- Closes the right wheel well of a floor robot from above, holds the wheel's swinging arm in its bearings and anchors its spring.
- Coordinates in mm from the floor midway between the wheels: x forward, y left, z up.
- Wheel: 70 diameter, 20 wide, centre (0, −135, 35); it leans slightly under load.
- Arm: radius 20, between y −102 and −122, pivot at x 60, z 35. Journals: 10 diameter at y −100, 28.6 at y −124. It must stop level, and after dropping 22°.
- Horn on the arm: 8 wide, rising over the pivot to z 69, y −102 to −113.
- Spring: 9 diameter, hooked at (−30, −109.7, 65), pulling forward with 15.6 N for years.
- Drop switch: seat z 61, screws at (35.3, −89) and (35.3, −98.6).
- Chassis: rim at z 35, screw bosses at (−45.5, −112), (82, −130), (72, −94).
- Free height: z 76. Household dust. 50,000 a year.

The arm needs a cap, two stops and a spring anchor, and one ABS injection moulding with 2.2 mm walls gives all of them. Its roof lies at z 55, where the arm's 20 mm radius meets it: that is the level stop. Over the wheel it rises to z 73, 3 mm above the tyre, so a leaning wheel stays free.

Two half-round saddles, 0.3 mm larger than the journals, close the bearings from above. The horn passes through a slot whose rear end, at x 46.7, stops it at 22 degrees.

The spring hooks on a hollow 6.6 mm post, and a nib keeps it from slipping off. The pull acts 7.8 mm above the roof: 15.6 x 7.8 = 122 N·mm, about 5 MPa at the foot. That is low, as ABS creeps under a lasting load, and ribs at the foot and beside the spring stiffen the roof. A shelf with two small bosses carries the switch.

The model, in FreeCAD:

```python
"""Right wheel housing."""

import FreeCAD as App
import Part
from FreeCAD import Vector
from math import cos, radians, sin, sqrt, tan

WALL = 2.2
THIN = 2.0
DRAFT = 0.6
LEAN = tan(radians(DRAFT))
BLEND = 1.1
BYPASS = 3.0
BOSS, CLEAR = 6.0, 3.2  # 2.9 tapping screws
SMALL_BOSS = 4.8
SMALL_PILOT = 1.7
SIDES = (1, -1)  # left, right
WHEEL_D = 70.0
AXLE_Z = WHEEL_D / 2
ARM_L = 60.0
ARM_R = 20.0
DROP = 22.0
SLEEVE_D, TRUNNION_D, HORN_R, HORN_W = 28.6, 10.0, 30.0, 8.0
WELL_X, WELL_Y, HOOD_Z = (-39.0, 42.0, 81.0), (101.0, 123.0, 148.0), 73.0
ARCH_Y, ARCH_R = 121.5, 28.0  # the wheel arch leaves room for the stretched tyre as the loaded wheel leans in
ANCHOR_X = -30.0
SPRING_Y = 109.7
POST, POST_END, NIB = 6.6, 3.5, (1.8, 2.6, 2.0)  # the spring's posts, with a flat at BOSS / 2 for the hook
DROP_SWITCH = (37.8, 93.8, 61.0)  # behind the horn, which reaches it near the end of the drop
HOOD_SCREWS = [(-45.5, 112), (82, 130), (72, 94)]
SWITCH_HOLES = [(-4.75, -2.5), (4.75, -2.5)]  # KW12 lever switch
UP = Vector(0, 0, 1)


def rect(x0, x1, y0, y1):
    return [(x0, y0), (x1, y0), (x1, y1), (x0, y1)]


def oval(length, width, at, angle, z0, z1):
    r, h = width / 2, (length - width) / 2
    a, b, c, d = Vector(-h, -r, 0), Vector(h, -r, 0), Vector(h, r, 0), Vector(-h, r, 0)
    wire = Part.Wire([
        Part.LineSegment(a, b).toShape(),
        Part.Arc(b, Vector(h + r, 0, 0), c).toShape(),
        Part.LineSegment(c, d).toShape(),
        Part.Arc(d, Vector(-h - r, 0, 0), a).toShape(),
    ])
    solid = Part.Face(wire).extrude(UP * (z1 - z0))
    solid.Placement = App.Placement(Vector(at[0], at[1], z0), App.Rotation(UP, angle))
    return solid


def prism(points, z0, z1, draft=DRAFT):
    """The square-cornered outline at z0, pushed to z1 and narrowing by the draft; a negative draft widens."""
    shift = abs(z1 - z0) * tan(radians(draft))
    start = [Vector(x, y, z0) for x, y in points]
    inward = [UP.cross((b - a).normalize()) for a, b in zip(start, start[1:] + start[:1])]
    end = [p + (inward[i - 1] + inward[i]) * shift + UP * (z1 - z0) for i, p in enumerate(start)]
    loops = [start, end] + [[start[i - 1], start[i], end[i], end[i - 1]] for i in range(len(start))]
    faces = [Part.Face(Part.makePolygon(loop + loop[:1])) for loop in loops]
    solid = Part.makeSolid(Part.makeShell(faces))
    if solid.Volume < 0:
        solid.reverse()
    return solid


def peg(d, spot, z0, z1, draft=DRAFT):
    """A round prism, d across at z0."""
    height = abs(z1 - z0)
    way = UP * (1 if z1 > z0 else -1)
    return Part.makeCone(d / 2, d / 2 - height * tan(radians(draft)), height, Vector(spot[0], spot[1], z0), way)


def pad(shape, *solids):
    return shape.fuse(list(solids)).removeSplitter()


def cut(shape, *solids):
    return shape.cut(list(solids)).removeSplitter()


def inside_corners(solid, longer=0):
    """The edges along which two faces meet in a sharp inside corner, each with its middle."""
    corners = []
    for edge in solid.Edges:
        if edge.Length <= longer:
            continue
        half = (edge.FirstParameter + edge.LastParameter) / 2
        middle, tangent = edge.valueAt(half), edge.tangentAt(half)
        arm = tangent.cross(Vector(0.37, 0.59, 0.72)).normalize() * 0.02
        around = [middle + App.Rotation(tangent, angle).multVec(arm) for angle in range(0, 360, 15)]
        # well over half of the surroundings are solid
        if sum(solid.isInside(p, 1e-6, False) for p in around) > 15:
            corners.append((edge, middle))
    return corners


def blend(shape, radius, where=lambda p: True, longer=0):
    """Rounds those inside corners of the shape whose middles lie where asked."""
    solid = shape.Solids[0]
    return solid.makeFillet(radius, [edge for edge, middle in inside_corners(solid, longer) if where(middle)])


def pilot_hole(d, spot, mouth, floor):
    """A cored hole with a lead-in, d across where the screw grips."""
    r, (x, y) = d / 2 + 4 * LEAN, spot
    depth = mouth - floor
    return [
        Part.makeCone(r + 0.3, r, 0.3, Vector(x, y, mouth), -UP),
        Part.makeCone(r, r - depth * LEAN, depth - 0.3, Vector(x, y, mouth - 0.3), -UP),
    ]


def well_outline(more=0.0):
    (rear, step, front), (inner, middle, outer) = WELL_X, WELL_Y
    return [(rear - more, inner - more), (front + more, inner - more), (front + more, middle + more), (step + more, middle + more), (step + more, outer + more), (rear - more, outer + more)]


def saddles():
    """The rooms of an arm's two journals."""
    return [Part.makeCylinder((d + 0.3) / 2, 3 + THIN, Vector(ARM_L, y - 1.5, AXLE_Z), Vector(0, 1, 0)) for d, y in ((TRUNNION_D, WELL_Y[0] - THIN), (SLEEVE_D, WELL_Y[1]))]


def under_nib(spot, tip, through):
    """The room of a spring's hook, down to the window that the nib is moulded through."""
    reach, wide, thick = NIB
    x, y = spot
    under = tip - thick
    pin = prism(rect(x - BOSS / 2 - reach, x, y - wide / 2, y + wide / 2), under, through, -BYPASS)
    return pin.common(prism(rect(x - 10, x - BOSS / 2, y - 5, y + 5), under, through, -DRAFT))


def spring_post(shape, spot, foot, tip, through):
    """A hollow post whose nib keeps the hook on."""
    reach, wide, thick = NIB
    x, y = spot
    shape = pad(shape, peg(POST, spot, tip, foot, -DRAFT))
    shape = pad(shape, prism(rect(x - BOSS / 2 - reach, x - BOSS / 2 + 1, y - wide / 2, y + wide / 2), tip - thick, tip))
    shape = cut(shape, under_nib(spot, tip, through))
    return cut(shape, peg(3, spot, tip, foot))


ROOF_Z, SPRING_Z = AXLE_Z + ARM_R, AXLE_Z + HORN_R
ANCHOR_POST = (ANCHOR_X, SPRING_Y), ROOF_Z + WALL, SPRING_Z + POST_END, ROOF_Z
HORN_STOP = ARM_L - (HORN_W / 2 + (ARM_R + WALL) * sin(radians(DROP))) / cos(radians(DROP))


def hood_room(more):
    (rear, step, _), (_, middle, outer) = WELL_X, WELL_Y
    x0, x1, top, r = rear - more, step + more, HOOD_Z + more, ARCH_R + more
    y = ARCH_Y - more - 2
    bend = r * (1 - sqrt(0.5))
    a, b, c = Vector(x0, y, AXLE_Z), Vector(x0, y, top - r), Vector(x0 + r, y, top)
    d, e, f = Vector(x1 - r, y, top), Vector(x1, y, top - r), Vector(x1, y, AXLE_Z)
    side = Part.Wire([
        Part.LineSegment(a, b).toShape(),
        Part.Arc(b, Vector(x0 + bend, y, top - bend), c).toShape(),
        Part.LineSegment(c, d).toShape(),
        Part.Arc(d, Vector(x1 - bend, y, top - bend), e).toShape(),
        Part.LineSegment(e, f).toShape(),
        Part.LineSegment(f, a).toShape(),
    ])
    plan = prism(well_outline(more), AXLE_Z, HOOD_Z + more)
    arch = Part.Face(side).extrude(Vector(0, outer + 5 - y, 0))
    arch = arch.common(prism(rect(-60, 60, ARCH_Y - more, 170), AXLE_Z, HOOD_Z + 5))
    roof = prism(rect(-60, 100, 90, middle + more + 1), AXLE_Z, ROOF_Z + more, 0)
    return plan.common(pad(arch, roof)).removeSplitter().Solids[0]


def shelf_outline():
    x, y, _ = DROP_SWITCH
    return rect(x - 7, x + 3, y - 9, WELL_Y[0] - 0.6)


def under_shelf():
    return prism(shelf_outline(), ROOF_Z, AXLE_Z, -BYPASS)


def make_left_wheel_housing():
    x, y, z = DROP_SWITCH
    seats = [(x + v, y + u) for u, v in SWITCH_HOLES]
    hood = blend(hood_room(WALL), BLEND, longer=15)
    (ax, ay), (bx, by), (cx, cy) = HOOD_SCREWS
    hood = pad(
        hood,
        oval(16, 8, (ax + 4, ay), 0, AXLE_Z, AXLE_Z + THIN),
        oval(18, 8, (bx - 1.3, by - 4.8), 75, AXLE_Z, AXLE_Z + THIN),
        oval(16, 8, (cx, cy + 4), 90, AXLE_Z, AXLE_Z + THIN),
    )
    hood = cut(hood, hood_room(0))
    hood = blend(hood, 0.8, lambda p: p.z > AXLE_Z + THIN + 1, longer=10)  # all that the arm leaves room for
    hood = cut(hood, *saddles())
    hood = cut(hood, *[Part.makeCylinder(CLEAR / 2, THIN, Vector(u, v, AXLE_Z)) for u, v in HOOD_SCREWS])
    hood = cut(hood, prism(rect(HORN_STOP, ARM_L + 5.2, WELL_Y[0] + 0.5, SPRING_Y + 7.5), ROOF_Z - 1, ROOF_Z + WALL, 0))  # its rear end stops the horn
    ribs = [rect(ANCHOR_X, ANCHOR_X + 22, SPRING_Y - 0.9, SPRING_Y + 0.9), rect(ANCHOR_X - 0.9, ANCHOR_X + 0.9, WELL_Y[0] - 1, WELL_Y[1] - 2)]
    hood = pad(hood, *[prism(rib, ROOF_Z + 1, ROOF_Z + 4.8) for rib in ribs])  # against creep
    rails = [rect(ANCHOR_X - 10, ANCHOR_X + 34, SPRING_Y + side * 6.5 - 0.8, SPRING_Y + side * 6.5 + 0.8) for side in SIDES]
    hood = pad(hood, *[prism(rail, ROOF_Z + 1, ROOF_Z + 8) for rail in rails])
    hood = spring_post(hood, *ANCHOR_POST)
    hood = pad(hood, prism(shelf_outline(), ROOF_Z, ROOF_Z + WALL))  # for the drop switch
    hood = pad(hood, prism(rect(0, ARM_L, WELL_Y[0] - WALL - 0.4, WELL_Y[0]), ROOF_Z, AXLE_Z).common(under_shelf()))
    hood = pad(hood, *[peg(SMALL_BOSS, seat, ROOF_Z + 1, z - 8.4) for seat in seats])
    hood = pad(hood, *[peg(SMALL_BOSS, seat, z, ROOF_Z + 1, -DRAFT) for seat in seats])
    for seat in seats:
        hood = cut(hood, *pilot_hole(SMALL_PILOT, seat, z, z - 7.2))
    return hood


hood = make_left_wheel_housing()

result = hood.mirror(Vector(0, 0, 0), Vector(0, 1, 0))
Part.show(result)
```
